The hanger of an overhead pallet carrier has two posts, joined at the top by a pair of beams, one on each side of the posts. This is the left one, seen from the front, which also takes in the cables. The datum is the posts' top end, midway between them.

- Posts: 120 mm square, on 1,640 mm centres. The front one has a 32 mm cable hole, 28 mm below the datum.
- Two lugs stand across both beams, 595 mm to front and rear, with their feet 64 mm above the datum. In a stop one lug carries up to 9 kN.
- A conduit with an M32 x 1.5 fitting arrives from above, 10 mm behind the middle. Two of its cables go to the front post; a 4.5 mm one leaves sideways for a lamp between the beams, also at 10 mm.
- An M5 earth screw on top, 520 mm forward.
- Length over the posts: 1,760 mm.
- 120 a year.

A hollow section does both jobs, as beam and as cable duct. I take 60 x 120 x 5 tube in S355, standing upright. From the lugs' feet it reaches 56 mm down past the posts' tops, which gives each post a long weld.

A lug's 9 kN acts 225 mm from the post's centre: 2.0 kN m, half of it in this beam. Where the conduit's hole weakens the top wall, about 34,000 mm³ remain, so the stress is 29 MPa.

The 5 mm wall also holds threads: three turns of M32 x 1.5 and six of M5, so neither needs a nut inside. In the inner side wall a 32 mm hole lines up with the post's, and a 20 mm one takes the lamp cable's grommet.

The tube is sawn to 1,752 mm, which leaves 4 mm at each end for a welded cap. The holes are made in one jig.

The model, in OpenSCAD:

```openscad
// Cable beam. The left tube of the top beam, seen from the front: the conduit enters it, and cables leave it for the lamp and the front post.
//
// The origin is the tube's middle, 4 above the posts' tops and 90 to the side of their centres; x points to the posts, y up and z forward.

$fn = 96;

GROMMET_HOLE = 20;
BAR_EARTH_YS = [-660, -520];
CAP_T = 4;
POST = [120, 120, 4];
POST_Y = 820;
POST_FACE = POST_Y + POST[1] / 2;
BEAM = [60, 120, 5];
BEAM_Z = 1975;
BEAM_HALF = POST_FACE - CAP_T;
CABLE_HOLE_D = 32;
CABLE_HOLE_Z = 2003;
CONDUIT_Y = 10;

w = BEAM[0];
h = BEAM[1];
wall = BEAM[2];
level = CABLE_HOLE_Z - BEAM_Z - h / 2;
eps = 0.01;

// Hole that goes down from the origin.
module hole(d, depth) {
    translate([0, 0, -depth - eps])
        cylinder(d = d, h = depth + 2 * eps);
}

module rounded_rectangle(w, h, r) {
    offset(r = r)
        square([w - 2 * r, h - 2 * r], center = true);
}

// Section of a cold-formed tube, EN 10219.
module hollow(w, h, wall) {
    difference() {
        rounded_rectangle(w, h, 2 * wall);
        rounded_rectangle(w - 2 * wall, h - 2 * wall, wall);
    }
}

difference() {
    linear_extrude(height = 2 * BEAM_HALF, center = true)
        hollow(w, h, wall);

    translate([0, h / 2, -CONDUIT_Y])
        rotate([-90, 0, 0])
            hole(32, wall); // M32 x 1.5
    translate([0, h / 2, -BAR_EARTH_YS[1]])
        rotate([-90, 0, 0])
            hole(5, wall);
    translate([w / 2, level, POST_Y])
        rotate([0, 90, 0])
            hole(CABLE_HOLE_D, wall);
    translate([w / 2, level, -CONDUIT_Y])
        rotate([0, 90, 0])
            hole(GROMMET_HOLE, wall);
}
```
